We need a stiffener for the six short posts that join a 2,550 kg mine transformer's tank to its skid. The skid is dragged over wet rock and may stand across a 15 degree slope. The three lower posts may then take all the sideways pull, 2.2 kN each over a post height of 78 mm.

Take the post's outer face as y = 0 and the runner's top as z = 0. The post is upright flat bar, 100 mm wide along the runner and 12 mm thick. The runner's top is flat out to y = 37. The tank floor above is a cylinder of 452 mm outside radius, its axis at y = -185, z = 493, parallel to the runner. On some posts an earth boss of 25 mm diameter stands 30 mm to one side of the post's middle, so keep within 15 mm of that middle.

We build 1,800 a year.

The post is weak in one direction: sideways, only its 12 mm thickness resists bending. I put one upright plate square to it, in the middle of its width, joined to post, runner and floor.

The plate is 8 mm thick and 33 mm deep. With the post it has about 148,000 mm⁴ of inertia, ten times the post's own 14,400 mm⁴. The sideways pull gives 2.2 kN × 78 mm = 0.17 kNm, which is about 40 MPa at the gusset's outer edge. Mild steel S235 is ample for that and welds easily.

The 33 mm depth stops 4 mm short of the runner's edge, which leaves a ledge for the seam. The top is cut to the floor's 452 mm radius, so the plate is 81 mm high at the post and 97 mm at its outer edge. Laser cutting makes that curve in the same pass as the straight sides, and nothing needs bending or machining.

CAD program (OpenSCAD, mm):

```openscad
// Post gusset, drawn lying flat: x is the brief's y (outward from the post),
// y is its z (up from the runner), and the thickness along z runs along the runner.

$fn = 720;

axis_z = 650;  // middle of the tank above the ground
arch_rise = 92;
shell_r = 452;
runner_h = 65;
post_y = 179;
post_t = 12;
post_gusset = 33;
post_gusset_t = 8;
floor_centre = axis_z - arch_rise;

module gusset() {
    linear_extrude(post_gusset_t)
        difference() {
            square([post_gusset, floor_centre - runner_h]);
            translate([-post_y - post_t / 2, floor_centre - runner_h])
                circle(shell_r);
        }
}

gusset();
```
